- Main shin structure of an above-knee prosthesis, visible from outside.
- Datum: middle of the knee axis; x back, y toward the other leg, z up, mm.
- Knee: two bearings, 21 outside, 14 long, from y = ±24 outward.
- Straight stop: pad 24 × 38 × 6, top at z 3.5, centre x -43.
- Bent stop: pad 26 × 43 × 6, face centre (-7.2, -21.2), facing back and 20 degrees up.
- Damper: 12 mm pin at (0, -176.5); 60 wide with spacers.
- Load sensor and lower lattice: clamped to the face at z -202.5, four M6 on 26 × 42, pilot 24, centred at x -6.
- Electronics case: 60 wide; M3 each side at (-34, -62.5) and (-20, -150.5).
- Inner cover: M3 at (0, -69.5) and (0, -149.5).
- Knee encoder: on the inner cheek, M2.5 at (9.3, 11.1) and (-9.3, -11.1).
- Front cover: M3 in the front rail at z -71.5 and -196.5.
- Knee cap: M3 from behind at y ±33, z -28.5; its rib rests on the bridge when the wearer kneels.
- Load sensor's gauge lead: its 6.5 mm plug passes the base at x -31.
- Covers leave 88 across.
- Loads: damper 7.4 kN; forefoot 1,300 N per step, 2,013 N proof, 110 ahead of the sensor's centre.
- Rain; 30 a year.

The load has to pass round a damper and a case, so the frame is a hollow U, open behind. Two blades, 26 mm deep and 8 mm thick, run down in line with the knee and hold the damper pin. A 4.5 mm front rail and 6 mm side walls brace them. About 45 mm below the knee axis, above the rail, the blades narrow to 20 mm and stand alone. The forefoot's proof load bends them there with 2,013 N × 113 mm / (2 × 8 × 20² / 6 mm³) = 213 MPa, about half the yield of thick 7075-T6 plate.

I mill it from solid 7075-T6. Seven windows run straight through both sides and leave slanting struts. Their corner radii are at least 2.1 mm, so a 4 mm cutter reaches them all. The struts' outer edges are rounded by 1.5 mm.

A bridge between the bearing cheeks carries both stop pads in pockets, and a window through it saves mass. At the pin, half the damper's force on the thinner seat is 3.7 kN / (12 × 5.5 mm) = 56 MPa. Knee and pin bores are cut in line from one side, which keeps the damper square to the knee. The base is a 10 mm plate. Each step bends the narrow part of the blades with 1,300 / 2,013 × 213 = 138 MPa. Fatigue of the struts and of these blades is to be tested.

The part in build123d (millimetres):

```python
"""Lattice frame. Here the knee axis, the brief's datum, lies at x 5.95, z -10.47."""

import math
from collections import namedtuple
from build123d import *

Drilled = namedtuple("Drilled", "at along d depth tap tap_depth pitch", defaults=(0, 0, 0))
CORNERS, SIDES = ((1, 1), (-1, 1), (-1, -1), (1, -1)), (1, -1)
DRILL_ANGLE = 118
CLEAR = {1.6: 1.8, 3: 3.4, 5: 5.5, 6: 6.6}  # holes that screws pass through
POSE = 12
FOLDED = 125
KNEE_AXIS = (8, -9)  # x and z as the thigh sees it; SHIN_AXIS is the same axis in this part
FLANK_LEAN = 35
HUB_R = 14
NOSE_RISE = 3.5
BEARING_SEAT = 20.97
FLEXION_PAD, FLEXION_PAD_AT = (26, 43), 17.5  # its size, and the way from the hub to its middle
STOP_X, STOP_SIZE, STOP_R, STOP_T, STOP_PROUD = -37, (24, 38), 5, 6, 3
PIVOT_D = 12
ENCODER_PITCH = 29
ENCODER_TURN = -50
BLADE_FRONT, BLADE_BACK, FRAME_FOOT, BASE_TOP = -7, 19, -213, -203
FRAME_HALF, LATTICE_HALF, ROOM_HALF, CHEEK_HALF, CHEEK_BACK, CHEEK_TOP = 38, 36, 30, 24, 22, 21.5
RAIL_AT, RAIL_LEAN = (-45.8, -200), 5.5
BOW_R, BOW_RUN, RAIL_T, ROOM_CORNER, ROOM_FILLET, STRUT_R = 42, 36, 4.5, 8, 6.4, 1.5
ROOM_TOP, SLOT_R = -56, 8.1
BRIDGE_TOP, BRIDGE_LOW = -10, -47.5
BRIDGE_WINDOW = ((-51, -18, 7), (-43.5, -34.5, 7), (-10.5, -42, 7), (-19, -18, 7))  # it leaves 5 mm or more under both pads
PIVOT, PIVOT_MOUTH, PIVOT_SINK = (6, -187), 13.5, 2.5
RINGS = ((-28, -73), (-14, -161))
ROOT_X = BLADE_FRONT + 0.1
LATTICE = ((-70, FRAME_FOOT, 0), (5, FRAME_FOOT, 0), (5, -80, 0), (ROOT_X, -80, 0), (ROOT_X, -88.5, 2.1), (-23.5, -79.5, 3), (-21.5, -72.5, 3), (-21.5, -70, 3), (-13.5, -62.5, 2.3), (-17, -59, 2.3), (-24.5, -67, 3), (-33, -66.5, 6),
           (-35, -78, 4), (-45, -78.5, 10), (-51, -76, 10), (-70, -76, 0))
WINDOWS = (((-51.8, -82.5, 2.1), (-44.5, -85.5, 2.1), (-46.9, -98.5, 2.1), (-50.9, -98.5, 2.1)),
           ((-41.8, -87.5, 2.5), (-32.5, -87, 5), (-33.5, -137.5, 3), (-46.2, -138.5, 2.5), (-48.8, -106, 6), (-43.8, -101, 6)),
           ((-25.5, -90, 2.5), (-9, -97, 2.5), (-26, -123.5, 2.1)),
           ((ROOT_X, -105, 2.1), (ROOT_X, -148.7, 2.1), (-26.5, -135.5, 3), (-21, -125, 20)),
           ((-26.5, -143, 2.5), (-9.5, -152, 2.1), (-18.5, -156, 3), (-26, -162, 2.5)),
           ((-24.5, -164.5, 2.5), (-8.5, -171, 3), (-20.5, -191, 3), (-24.5, -181, 12)),
           ((-45.8, -142, 2.5), (-34.5, -141, 2.5), (-34.5, -170, 80), (-31, -197, 2.5), (-40.3, -198.5, 2.5)))
BLADE = ((BLADE_FRONT, FRAME_FOOT, 0), (BLADE_BACK, FRAME_FOOT, 0), (BLADE_BACK, -129, 2.1), (27, -141, 2), (30.5, -138, 2), (BLADE_BACK, -120, 6), (BLADE_BACK, -92, 30), (12, -52, 40), (CHEEK_BACK, -15, 30),
         (CHEEK_BACK, 10, 14), (-45, CHEEK_TOP, 3), (-61.5, -7.5, 60), (-47.3, -38, 4), (BLADE_FRONT, BRIDGE_LOW, 6.5))
CHEEK_STEP, CHEEK_WEB = -12, 4.5  # in front of the step the cheeks are thin, and their front edge is round about the knee axis
FRONT_HALF, FRONT_R, FRONT_WINDOWS = 8.5, 5, ((-88, -136), (-144, -195))
CAP_SCREW_Y = 33
CAP_SCREW_Z = -39
CAP_SCREW_X = 11
CAP_SCREW_SINK = 6.5
CALF_SCREWS, STRIP_SCREWS = ((6, -80), (6, -160)), (-82, -207)
BASE_BOLTS, BASE_PILOT, LEAD_HOLE, LEAD_HOLE_D = (26, 42), 24, (-25, 0), 8  # the gauge lead's plug passes the hole
DIMPLES = ((12.7, (-11.5, 42.5, -172), (-14.5, 39, -199)), (6.35, (-25.5, 35, -203), (-25, 34.2, -216)), (6.35, (-40.3, 25, -201), (-38.9, 25, -216)))  # hollows between the roots of the struts: a ball and its way


def turned_by(point, degrees):
    """A point (x, z) of the thigh as the shin sees it at that knee angle."""
    c, s = math.cos(math.radians(degrees)), math.sin(math.radians(degrees))
    return point[0] * c + point[1] * s, point[1] * c - point[0] * s


def blend(*corners):
    """An outline through corners (x, y, radius)."""
    area = sum(a[0] * b[1] - b[0] * a[1] for a, b in zip(corners, corners[1:] + corners[:1]))
    corners = corners if area > 0 else corners[::-1]
    edges, ends = [], []
    for before, (x, y, r), after in zip(corners[-1:] + corners[:-1], corners, corners[1:] + corners[:1]):
        here = Vector(x, y)
        u, v = (Vector(*before[:2]) - here).normalized(), (Vector(*after[:2]) - here).normalized()
        half = math.acos(max(-1, min(1, u.dot(v)))) / 2
        ends.append((here + u * (r / math.tan(half)), here + (u + v).normalized() * (r / math.sin(half) - r) if r else None, here + v * (r / math.tan(half))))
    for (a, top, b), (c, _, _) in zip(ends, ends[1:] + ends[:1]):
        edges += [Edge.make_three_point_arc(a, top, b)] if top else []
        edges += [Edge.make_line(b, c)] if (c - b).length > 1e-6 else []
    return Face(Wire(edges))


def rounded(length, width, r):
    return blend(*((x * length / 2, y * width / 2, r) for x, y in CORNERS))


def across(outline, y0=-100, y1=None):
    """A side outline drawn out from y0 to y1, or to both sides."""
    y1 = -y0 if y1 is None else y1
    return Compound([Solid.extrude(Plane.XZ.offset(-y0) * face, (0, y1 - y0, 0)) for face in outline.faces()])


def peg(at, along, d, length):
    return Solid.make_cylinder(d / 2, length, Plane(at, z_dir=along))


def ball_track(d, start, end):
    """The room that a ball sweeps on a straight way."""
    way, r = Vector(end) - Vector(start), d / 2
    return Plane(start, z_dir=way).location * Solid.revolve(Plane.XZ * blend((0, -r, 0), (r, -r, r), (r, way.length + r, r), (0, way.length + r, 0)), 360, Axis.Z)


def block(x0, x1, y0, y1, z0, z1):
    return Solid.make_box(x1 - x0, y1 - y0, z1 - z0, Plane((x0, y0, z0)))


def drill(*holes):
    """Cuts drilled holes with their points; a thread is plain, at its major diameter."""
    cuts = []
    for h in holes:
        point = h.d / 2 / math.tan(math.radians(DRILL_ANGLE / 2))
        thread = ((h.tap, -1), (h.tap, h.tap_depth), (h.d, h.tap_depth)) if h.tap else ((h.d, -1),)
        profile = blend((0, -1, 0), *((d / 2, z, 0) for d, z in (*thread, (h.d, h.depth))), (0, h.depth + point, 0))
        cuts.append(Plane(h.at, z_dir=h.along).location * Solid.revolve(Plane.XZ * profile, 360, Axis.Z))
    add(cuts, mode=Mode.SUBTRACT)


def tapped(at, along, size, thread, depth=None, pitch=None):
    """A metric tapped hole, drilled three pitches past its thread."""
    pitch = pitch or {2.5: 0.45, 3: 0.5, 4: 0.7, 5: 0.8, 6: 1, 8: 1.25}[size]
    return Drilled(tuple(at), tuple(along), round((size - pitch) * 20 + 0.01) / 20 if size < 4 else round(size - pitch + 0.001, 1), depth or thread + 3 * pitch, size, thread, pitch)


def rail_plane(at, lean):
    """Across a frame's front rail: x backward from its face, z up along it."""
    c, s = math.cos(math.radians(lean)), math.sin(math.radians(lean))
    return Plane((at[0], 0, at[1]), x_dir=(c, 0, s), z_dir=(-s, 0, c))


def on_rail(plane, z, behind=0):
    """The point of a rail's face at height z, or that far behind it."""
    return plane.origin + plane.z_dir * ((z - plane.origin.Z) / plane.z_dir.Z) + plane.x_dir * behind


def bow(plane, half, wall=0, front=0, corner=0):
    """The U-shaped body of a lattice frame, or the room inside it, as a long bar."""
    r, middle = BOW_R - wall, half - BOW_R
    nose = middle + math.sqrt(r * r - (BOW_RUN - front) ** 2)
    with BuildSketch() as outline:
        with BuildLine():
            Polyline((BOW_RUN, half - wall), (130, half - wall), (130, wall - half), (BOW_RUN, wall - half))
            for side in SIDES:
                RadiusArc((front, side * nose), (BOW_RUN, side * (half - wall)), side * r)
            Line((front, nose), (front, -nose))
        make_face()
        if corner:
            fillet(outline.vertices().group_by(Axis.X)[0], corner)
    return Solid.extrude(plane.offset(-200) * outline.face(), plane.z_dir * 400)


def strut_edges(part, half):
    """The edges where a lattice's bowed outside meets its windows."""
    skin = [f for f in part.faces() if (f.geom_type == GeomType.CYLINDER and abs(f.radius - BOW_R) < 0.01) or (f.geom_type == GeomType.PLANE and abs(abs(f.center().Y) - half) < 0.01)]
    walls = [f for f in part.faces() if abs(f.normal_at().Y) < 1e-6 and not (f.geom_type == GeomType.PLANE and (abs(f.normal_at().Z) > 0.9999 and f.area > 900 or f.normal_at().X > 0.9999 and f.center().X > 0 or f.normal_at().X < -0.98 and f.area > 2000))]
    return [e for e in dict.fromkeys(e for f in skin for e in f.edges()) if any(e in f.edges() for f in walls)]


RAIL = rail_plane(RAIL_AT, RAIL_LEAN)
THIGH_AXIS, SHIN_AXIS = (Vector(x, 0, z) for x, z in (KNEE_AXIS, turned_by(KNEE_AXIS, POSE)))
BRIDGE_LEAN = 180 - FOLDED - FLANK_LEAN
BRIDGE_BACK = Plane(Pos(SHIN_AXIS) * Rot(0, 90 - BRIDGE_LEAN, 0) * Pos(FLEXION_PAD_AT, 0, -HUB_R - STOP_PROUD))
BASE_HOLES = [(x * BASE_BOLTS[0] / 2, y * BASE_BOLTS[1] / 2) for x, y in CORNERS]
ENCODER_SCREWS = [turned_by((side * ENCODER_PITCH / 2, 0), ENCODER_TURN) for side in SIDES]
UP = (0, 0, 1)
BACK = (1, 0, 0)
FORE = (-1, 0, 0)
IN = (0, 1, 0)
OUT = (0, -1, 0)


def frame_room(wall=0):
    return bow(RAIL, LATTICE_HALF, LATTICE_HALF - ROOM_HALF + wall, RAIL_T + wall, ROOM_CORNER)


def hollow(room, z0, z1, closed):
    """The room between two heights, rounded where it meets the plate that closes it."""
    with BuildPart() as part:
        add(room & block(-100, 50, -50, 50, z0, z1))
        fillet([e for e in part.edges().group_by(Axis.Z)[closed] if e.center().X < 49], ROOM_FILLET)
    return part.part


def slot_outline(half, z0, z1, r0, r1, x=0):
    """A slot as it is seen from behind, with the radii of its lower and upper corners."""
    return Plane.YZ.offset(x) * blend((-half, z0, r0), (half, z0, r0), (half, z1, r1), (-half, z1, r1))


def rear_slot(half, z0, z1, r0, r1, x=-70):
    return Solid.extrude(slot_outline(half, z0, z1, r0, r1, x), (120, 0, 0))


def front_window(z0, z1, half):
    return Solid.extrude(slot_outline(half, z0, z1, FRONT_R, FRONT_R, -70), (60, 0, 0))


def stop_plan(size, squeeze=0):
    return rounded(size[0] + squeeze, size[1] + squeeze, STOP_R + squeeze / 2)


STOP_AT, FLEXION_SEAT = (STOP_X, 0, SHIN_AXIS.Z + NOSE_RISE - STOP_T), BRIDGE_BACK.offset(STOP_PROUD - STOP_T)
CAP_HOLES = [Drilled((CAP_SCREW_X, side * CAP_SCREW_Y, CAP_SCREW_Z), FORE, CLEAR[3], CAP_SCREW_X - CHEEK_STEP + 1) for side in SIDES]
CALF_HOLES = [tapped((x, FRAME_HALF, z), OUT, 3, 9) for x, z in CALF_SCREWS]
ENCODER_HOLES = [tapped(SHIN_AXIS + (x, FRAME_HALF, z), OUT, 2.5, 5.5) for x, z in ENCODER_SCREWS]
STRIP_HOLES = [tapped(on_rail(RAIL, z), RAIL.x_dir, 3, 6) for z in STRIP_SCREWS]
BASE_TAPS = [tapped((x, y, FRAME_FOOT), UP, 6, 12.5, 14) for x, y in BASE_HOLES]
BASE_LEAD = Drilled((*LEAD_HOLE, FRAME_FOOT), UP, LEAD_HOLE_D, 11)
PIVOT_LOCK = tapped((BLADE_BACK, ROOM_HALF + 3, PIVOT[1]), FORE, 3, 9)
RING_SEAT, RING_BORE = 32.8, 6

with BuildPart() as part:
    add(bow(RAIL, LATTICE_HALF) & across(blend(*LATTICE)))
    add([across(blend(*window)) for window in WINDOWS], mode=Mode.SUBTRACT)
    fillet(strut_edges(part.part, LATTICE_HALF), STRUT_R)
    add(across(blend(*BLADE), -FRAME_HALF))
    add(hollow(frame_room(), BASE_TOP, ROOM_TOP, 0), mode=Mode.SUBTRACT)
    add(rear_slot(ROOM_HALF, ROOM_TOP - 1, BRIDGE_LOW - 0.5, 0, SLOT_R), mode=Mode.SUBTRACT)
    extrude(BRIDGE_BACK * rounded(140, 2 * CHEEK_HALF, 0), 60, mode=Mode.SUBTRACT)
    add(rear_slot(CHEEK_HALF, BRIDGE_TOP, 30, SLOT_R, 0), mode=Mode.SUBTRACT)
    add([front_window(*heights, FRONT_HALF) & bow(RAIL, LATTICE_HALF, front=-3) for heights in FRONT_WINDOWS], mode=Mode.SUBTRACT)
    add([peg((x, -50, z), IN, d, 100) for x, z, d in ((SHIN_AXIS.X, SHIN_AXIS.Z, BEARING_SEAT), (*PIVOT, PIVOT_D))], mode=Mode.SUBTRACT)
    add(across(blend(*BRIDGE_WINDOW)), mode=Mode.SUBTRACT)
    add(peg((0, 0, FRAME_FOOT), UP, BASE_PILOT, BASE_TOP - FRAME_FOOT + 1), mode=Mode.SUBTRACT)
    add([block(-70, CHEEK_STEP, *sorted((side * (CHEEK_HALF + CHEEK_WEB), side * 50)), BRIDGE_LOW - 4, 30) for side in SIDES], mode=Mode.SUBTRACT)
    add([ball_track(d, *((x, side * y, z) for x, y, z in way)) for side in SIDES for d, *way in DIMPLES], mode=Mode.SUBTRACT)
    add([peg((x, side * RING_SEAT, z), (0, side * way, 0), d, depth) for side in SIDES for x, z in RINGS for way, d, depth in ((1, RING_BORE, 10), (-1, CLEAR[3], 8))], mode=Mode.SUBTRACT)
    add(peg((PIVOT[0], PIVOT_SINK - FRAME_HALF, PIVOT[1]), OUT, PIVOT_MOUTH, 5), mode=Mode.SUBTRACT)
    for seat, size in ((Pos(STOP_AT), STOP_SIZE), (FLEXION_SEAT, FLEXION_PAD)):
        extrude(seat * stop_plan(size), 30, mode=Mode.SUBTRACT)
    add([peg(h.at, BACK, CAP_SCREW_SINK, 15) for h in CAP_HOLES], mode=Mode.SUBTRACT)
    drill(*CAP_HOLES, *CALF_HOLES, *ENCODER_HOLES, *STRIP_HOLES, *BASE_TAPS, BASE_LEAD, PIVOT_LOCK)

result = part.part
```
